We need the right-hand mast post of a driverless pallet stacker. It guides the fork carriage and carries the load's tipping moment down to the chassis. Heights are from its foot, which is welded to a steel block.

- Two carriage rollers run in it, 70 mm in diameter and 23 wide, reaching in from the truck's middle. The lower one's axis travels from 44 to 1,244, the upper one's from 322 to 1,522.
- Worst load: 12 kN forward on the upper roller and 12 kN backward on the lower.
- A rear plate and a front head cover leave 95 mm between them, front to back.
- The head cover takes two M8 screws from the front, at 1,594 and 1,676, 22 mm in from the post's outer face.
- The head's roof is at 1,698.
- A 34 mm hoist ring welds to the front at 1,330, 18 in from the outer face. It lifts half of a 600 kg truck.

Indoor use, 120 a year.

The rollers need two facing tracks and an open side toward the carriage, so the post is a channel. Stock mast channel for a 70 mm roller is about 103 mm deep and does not fit, so I mill the post from 100 x 50 S355 bar, to 95 x 44 with 12 mm walls. That fills the 95 mm available and leaves 71 between the flanges, 1 mm more than a roller.

The roller pair puts 12 kN x 278 mm = 3.3 kN m into the post. The channel's section modulus is about 46,100 mm³, so it bends at 72 MPa. A roller also bends its flange locally, at up to about 3 x 12,000 / 12² = 250 MPa, inside the 335 MPa at which S355 bar 50 mm thick yields.

Length is 1,692, which stops 6 mm under the head's roof. The upper roller's rim reaches 1,557. The two M8 holes, tapped right through the front flange at 1,594 and 1,676, lie above that, so no roller ever crosses a hole. There are no others. A bar milled out on one side bows, so the channel is roughed out, the post straightened, and the tracks then finished. That is slower than sawing stock channel, but 120 a year need no rolled section of their own.

The model, in CadQuery:

```python
"""Right upright."""

import cadquery as cq

ROOT_TOP = 88
UPRIGHT_D, UPRIGHT_W, UPRIGHT_T = 95, 44, 12
MAST_Y, MAST_TOP = 362, 1780
HEAD_SCREW_Y, HEAD_SCREWS = MAST_Y - UPRIGHT_W / 2, (1682, 1764)

side = -1

upright = (
    cq.Workplane("XY")
    .polyline([
        (-UPRIGHT_D / 2, 0),
        (UPRIGHT_D / 2, 0),
        (UPRIGHT_D / 2, -side * UPRIGHT_W),
        (UPRIGHT_D / 2 - UPRIGHT_T, -side * UPRIGHT_W),
        (UPRIGHT_D / 2 - UPRIGHT_T, -side * UPRIGHT_T),
        (UPRIGHT_T - UPRIGHT_D / 2, -side * UPRIGHT_T),
        (UPRIGHT_T - UPRIGHT_D / 2, -side * UPRIGHT_W),
        (-UPRIGHT_D / 2, -side * UPRIGHT_W),
    ])
    .close()
    .extrude(MAST_TOP - ROOT_TOP)
)

screw_holes = (
    cq.Workplane("YZ", origin=(UPRIGHT_D / 2, 0, 0))
    .pushPoints([(side * (HEAD_SCREW_Y - MAST_Y), z - ROOT_TOP) for z in HEAD_SCREWS])
    .circle(8 / 2)
    .extrude(-UPRIGHT_T)
)

result = upright.cut(screw_holes)
```
